An 8 mm motor shaft hangs down through a belt pulley, and the belt bends it. Please design the piece that holds a third bearing at the shaft's free end. Take the shaft's axis as x = y = 0, with the belt pulling toward +y.

- Bearing: 8 x 19 x 6 mm ball bearing.
- Support: three hexagon posts, 5.5 across flats, with M3 threads, at (-24,-4), (24,-4) and (0,-26). Their lower ends lie in one plane.
- The shaft ends 6 mm below that plane. The pulley's flange turns 0.5 mm above it, so nothing may rise past it.
- Side plates stand at x = ±30.
- Load: up to 260 N toward +y, at 11,670 rpm.

The two bearings in the motor already fix the shaft's line, so this one must not force it aside. Dry, under a cover. 100 a year.

The risk here is a third bearing that fights the other two. The post positions cannot be exact enough, so the three screw holes are 3.4 mm for M3. The bridge finds its own centre on the shaft before its screws are tightened, and friction then holds it.

I mill it from 6061-T6, 8 mm thick. The bearing is pressed in from the top, flush with the post plane, because the pulley turns just above. Its seat is 6 mm deep with a 0.4 mm lead-in. That leaves a 2 mm shoulder below it, open to 15 mm so that it touches only the outer ring.

Round the seat is a 27 mm boss, which gives a 4 mm wall against the belt's pull. Three arms 9 mm wide run to the posts, and 3.2 mm fillets join them to the boss. The side arms end 28.5 mm out, 1.5 mm short of the side plates.

The part in build123d (millimetres):

```python
"""Motor bridge."""

import math
from build123d import *

CLEAR = {2: 2.4, 2.5: 2.9, 3: 3.4, 4: 4.5, 5: 5.5}
LEAD_IN = 0.4
PRESS = 0.01
SLIP = 0.01
Z = Vector(0, 0, 1)
BRIDGE_POSTS = [(-24, -4), (24, -4), (0, -26)]
BRIDGE_T = 8
BRIDGE_D = 27
MOTOR_BEARING = (8, 19, 6)


def seat(point, way):
    """The place of a screw that bears on this point and runs this way."""
    return Plane(point, z_dir=-Vector(way)).location


def on_level(z, points, about=(0, 0)):
    return [(x + about[0], y + about[1], z) for x, y in points]


def holes(points, way, d, depth):
    with Locations(*[seat(p, way) for p in points]):
        Cylinder(d / 2, depth, align=(Align.CENTER, Align.CENTER, Align.MAX), mode=Mode.SUBTRACT)


def spun(profile):
    return Solid.revolve(Face(Wire.make_polygon([(r, 0, z) for r, z in profile])), 360, Axis.Z)


def tight(d):
    """The bore that presses on this diameter."""
    return d - 2 * PRESS


def bearing_seat(point, way, d, depth, through, sliding=False):
    """A press seat or a sliding one with its lead-in, and a smaller hole on through the shoulder."""
    r = (d + SLIP if sliding else tight(d)) / 2
    add(seat(point, way) * spun([(0, 0), (r + LEAD_IN, 0), (r, -LEAD_IN), (r, -depth), (through / 2, -depth), (through / 2, -20), (0, -20)]), mode=Mode.SUBTRACT)


with BuildPart() as bridge:
    with BuildSketch() as plan:
        Circle(BRIDGE_D / 2)
        for x, y in BRIDGE_POSTS:
            SlotCenterPoint((x / 2, y / 2), (x, y), 9)
        fillet([v for v in plan.vertices() if abs(math.hypot(v.X, v.Y) - BRIDGE_D / 2) < 0.01], 3.2)
    extrude(amount=BRIDGE_T)
    bearing_seat((0, 0, BRIDGE_T), -Z, *MOTOR_BEARING[1:], 15)
    holes(on_level(0, BRIDGE_POSTS), Z, CLEAR[3], BRIDGE_T)  # it centres itself on the shaft before its screws are tightened

result = bridge.part
```
